The pan is the floor of a console drawer. Datum, drawer shut: x forward from the console's rear panel, y right, z up from the rails' underside.

- Runners: top z 3.3, M3 countersunk screws from below at y ±199, x 312, 484, 676. Their screw heads reach in to |y| 206.3.
- Deck: underside z 19, 410 mm wide, x 340 to 685. Thirteen M3 standoffs end at z 6, at x/y 347/±49, 457/−161.5, 457/−44, 457/73, 463/146.5, 618/−161.5, 618/−111.5, 618/−2.5, 618/82.5, 612.5/146.5, 677.5/±122.
- Hinge feet: M4 studs at 323/±195, 442/±179, 442/±195; 9.6 N·m each.
- Cable arm: seat x 302, M3 at z 11.5, y −121.5 and −101.5.
- Two 6 mm cables enter at y −81, above z 14, and need tying down.
- Earth lug: M4 stud at 351/−186.5. Screen cable's clip: M3 stud at 351/−120.5. Both point up from the floor.
- Lid front: x 693.
- Load: 80 N on the deck's front edge.
- 3,000 yearly.

A shallow tray does most of this: the floor carries hinges and standoffs, and the side walls end at z 19 and hold up the deck's edges. It is 1.2 mm galvanised steel, turret punched, folded and powder coated. The earth stud's thread and the seat round it are masked from the powder, so that the lug bonds to bare zinc.

The sides stand at y ±205, 1.3 mm inside the runners' screw heads. The front wall, where hands lean, turns back in a 6.8 mm lip that stiffens it and ends just before the deck.

Standoffs end 1.5 mm above the floor's top face, so the floor rises to them in thirteen embossed seats, 7 mm across. Their hollows take the screw heads, which then stand only 0.15 mm below the floor.

Sheet of 1.2 mm is too thin for a good M3 thread, so the runner and arm screws go into extruded collars with 2.4 mm of thread. The rear wall has a 20 mm notch for the cables, and a lanced bridge in front of it takes their tie.

The part in FreeCAD (millimetres):

```python
"""Pan."""

import FreeCAD as App
import Part
from FreeCAD import Vector

SIDES = (1, -1)  # right, left
RAIL_T = 1.5
RUNNER_Z = 1.8
RUNNER_Y = 199
HARNESS_Y = -81
NOTCH_W = 20
NOTCH_Z = 14
BRIDGE = (20, 5, 3)
PAN_BRIDGE = (320, HARNESS_Y)
PAN_X, PAN_HALF, PAN_T, PAN_LIP = (302, 692), 205, 1.2, 6.8
PAN_Z = RUNNER_Z + RAIL_T
PAN_FLOOR = PAN_Z + PAN_T
DECK_Z = 20
DECK_T = 1
DIMPLE_D, DIMPLE_H = 7, 1.5
DECK_HOLES = [(347, -49), (347, 49), (457, -161.5), (457, -44), (457, 73), (463, 146.5), (618, -161.5), (618, -111.5),
              (618, -2.5), (618, 82.5), (612.5, 146.5), (677.5, -122), (677.5, 122)]
HINGE_X = 335
HINGE_Y = 160
BASE_STUDS = [(-12, 35), (107, 19), (107, 35)]
PIVOT_Y = -111.5
LINK_Z = 15
SHOULDER = 3
ARM_HOLES = (10, -6.5)
COLLAR_H = 1.2

PAN_SCREWS = [(x, s * RUNNER_Y) for s in SIDES for x in (312, 484, 676)]
EARTH_STUD = (351, -186.5)
CLIP_STUD = (351, -120.5)
ARM_SCREWS = [(PIVOT_Y + s * ARM_HOLES[0], LINK_Z + SHOULDER + ARM_HOLES[1]) for s in SIDES]  # y, z
PAN_STUDS = [(HINGE_X + x, s * (HINGE_Y + y)) for s in SIDES for x, y in BASE_STUDS]


def block(x, y, z):
    """A box between limits on each axis."""
    return Part.makeBox(x[1] - x[0], y[1] - y[0], z[1] - z[0], Vector(x[0], y[0], z[0]))


def bent(body, axis, r):
    """A block with its bottom and front edges along an axis rounded."""
    box = body.BoundBox
    edges = []
    for edge in body.Edges:
        along = abs(edge.tangentAt(edge.FirstParameter).dot(axis)) > 0.99
        centre = edge.CenterOfMass
        if along and (centre.z < box.ZMin + 0.01 or centre.x > box.XMax - 0.01):
            edges.append(edge)
    return body.makeFillet(r, edges)


def tray(x, half, floor, rim, lip, t):
    """A floor with four walls, the front one with a lip turned inwards; the end walls close the corners."""
    bend = 2 * t
    inner = (x[0] + t, x[1] - t)

    # floor and side walls
    axis = Vector(1, 0, 0)
    span = (x[0] + bend, x[1] - bend)
    sides = bent(block(span, (-half, half), (floor, rim)), axis, bend)
    sides = sides.cut(bent(block(span, (t - half, half - t), (floor + t, rim)), axis, t))

    # floor, end walls and lip
    axis = Vector(0, 1, 0)
    span = (bend - half, half - bend)
    ends = bent(block(x, span, (floor, rim)), axis, bend)
    ends = ends.cut(bent(block(inner, span, (floor + t, rim - t)), axis, t))
    ends = ends.cut(block((inner[0], x[1] - lip), span, (rim - t, rim)))

    # corners
    rear = block((x[0], inner[0]), (-half, half), (floor + bend, rim))
    front = block((inner[1], x[1]), (-half, half), (floor + bend, rim - bend))
    return sides.fuse([ends, rear, front])


def holes(places, d):
    """Cutters for holes through the floor and its dimples."""
    return [Part.makeCylinder(d / 2, PAN_T + DIMPLE_H, Vector(x, y, PAN_Z)) for x, y in places]


def collars(body, places, normal, t, d=3):
    """Extruded and tapped collars in a sheet, from points on its near face."""
    outside = [Part.makeCylinder((d + t) / 2, t + COLLAR_H, p, normal) for p in places]
    bore = [Part.makeCylinder(d / 2, t + COLLAR_H, p, normal) for p in places]
    return body.fuse(outside).cut(bore)


def dimples(body, places, z, d, h, t):
    """Embosses with a flat top of diameter d; z is the sheet's hollow side."""
    hollow = [Part.makeCone(d / 2 + h, d / 2, h, Vector(x, y, z)) for x, y in places]
    return body.fuse([cone.translated(Vector(0, 0, t)) for cone in hollow]).cut(hollow)


def bridge(body, at, z, t):
    """A lanced bridge for a cable tie."""
    (x, y), (l, w, h) = at, BRIDGE
    slot = block((x - l / 2, x + l / 2), (y - w / 2, y + w / 2), (z, z + t))
    line = [(x - l / 2, z), (x - l / 2 + h, z + h), (x + l / 2 - h, z + h), (x + l / 2, z)]
    outline = line + [(u, v + t) for u, v in line[::-1]]
    points = [Vector(u, y - w / 2, v) for u, v in outline + outline[:1]]
    strap = Part.Face(Part.makePolygon(points)).extrude(Vector(0, w, 0))
    return body.cut(slot).fuse(strap)


t, rim = PAN_T, DECK_Z - DECK_T
pan = tray(PAN_X, PAN_HALF, PAN_Z, rim, PAN_LIP, t)
pan = pan.cut(block((PAN_X[0] - 2, PAN_X[0] + 2), (HARNESS_Y - NOTCH_W / 2, HARNESS_Y + NOTCH_W / 2), (NOTCH_Z, rim)))
pan = pan.cut(block((323, 340), (-55.5, -34.5), (PAN_Z, PAN_FLOOR)))  # window
pan = dimples(pan, DECK_HOLES, PAN_Z, DIMPLE_D, DIMPLE_H, t)
pan = pan.cut(holes(DECK_HOLES, 3.4))
pan = pan.cut(holes(PAN_STUDS + [EARTH_STUD], 4))
pan = pan.cut(holes([CLIP_STUD], 3))
pan = collars(pan, [Vector(x, y, PAN_Z) for x, y in PAN_SCREWS], Vector(0, 0, 1), t)
pan = collars(pan, [Vector(PAN_X[0], y, z) for y, z in ARM_SCREWS], Vector(1, 0, 0), t)
pan = bridge(pan, PAN_BRIDGE, PAN_Z, t)

result = pan.removeSplitter()
Part.show(result)
```
